Long pipe that is turned for welding rests at one end on a stand with two free-running wheels, and this plate is the foot of that stand: it holds two upright plates at their distance and passes 4.9 kN to the floor. Measured from its centre, with y along the uprights, these are 6.35 mm thick, stand at x = ±34.9 and have tenons 16 mm long and 6 mm deep at y = ±92 and ±185; at y = ±210 they end in flanges turned outward to x = ±61.8, so that the space between them is open at both ends. Feet of 25 × 50 mm lie beneath at x = ±67.5, y = ±215, two floor anchors need 10 mm holes, the floor space is at most 350 × 700 mm, and a year's output is 1,000 stands.

The plate has to place two uprights and bring their load to four feet. I cut it by laser from 7.94 mm S235, 160 × 480 mm, so that its edges end flush with the feet.

At this width the load hardly bends it. The feet begin at x = 55, and the uprights' flanges reach 61.8, so each flange tip stands 6.8 mm over a foot and presses straight down on it.

Eight slots, 6.55 × 16.2 mm, receive the tenons with 0.2 mm of play. They set the uprights' distance without a measured layout, and their round corner reliefs make room for square tenon corners. As the tenons are 6 mm deep, nothing comes through below.

Two anchor holes are enough for a stand without a drive. They lie on the centre line at y = ±215, just beyond the uprights, where the open ends let a spanner in. S235 welds readily, and powder coating follows once the frame is welded.

CAD program (build123d, mm):

```python
"""Idler base."""

from build123d import *

BASE_T = 7.94
UPRIGHT_T = 6.35
PLATE_R = 1  # corners of cut plates
BASE_L = 480
IDLER_W = 160
ANCHOR_D = 10
ANCHOR_EDGE = 25
IDLER_ANCHORS = [(0, s * (BASE_L / 2 - ANCHOR_EDGE)) for s in (-1, 1)]
UPRIGHT_GAP = 63.5
TACK_Y = (92, 185)  # of the tenons, and of the tack welds beside them on the uprights' inner faces
TACKS = [s * y for s in (-1, 1) for y in TACK_Y]
TENON_L = 16  # under each tack, in a slot of the base
TENON_PLAY = 0.2
TENON_RELIEF_D = 2
CUT = Mode.SUBTRACT


def at_z(z):
    """Drawn in x and y, extruded toward +z."""
    return Plane.XY.offset(z)


def oblong(plane, u0, u1, v0, v1, r=0):
    with BuildSketch(plane) as sketch:
        with Locations(((u0 + u1) / 2, (v0 + v1) / 2)):
            Rectangle(abs(u1 - u0), abs(v1 - v0))
        if r:
            fillet(sketch.vertices(), r)
    return sketch.sketch


def centred(plane, w, h, r=0, at=(0, 0)):
    return oblong(plane, at[0] - w / 2, at[0] + w / 2, at[1] - h / 2, at[1] + h / 2, r)


def tenon_slots():
    """They place both uprights on a base."""
    w, length = UPRIGHT_T + TENON_PLAY, TENON_L + TENON_PLAY
    with BuildSketch() as slots:
        with GridLocations(UPRIGHT_GAP + UPRIGHT_T, 0, 2, 1), Locations(*[(0, y) for y in TACKS]):
            Rectangle(w, length)
            with GridLocations(w - TENON_RELIEF_D / 2, length - TENON_RELIEF_D / 2, 2, 2):
                Circle(TENON_RELIEF_D / 2)
    return slots.sketch


with BuildPart() as base:
    extrude(centred(at_z(0), IDLER_W, BASE_L, PLATE_R), BASE_T)
    extrude(tenon_slots(), BASE_T, mode=CUT)
    with Locations(*IDLER_ANCHORS):
        Hole(ANCHOR_D / 2)

result = base.part
```
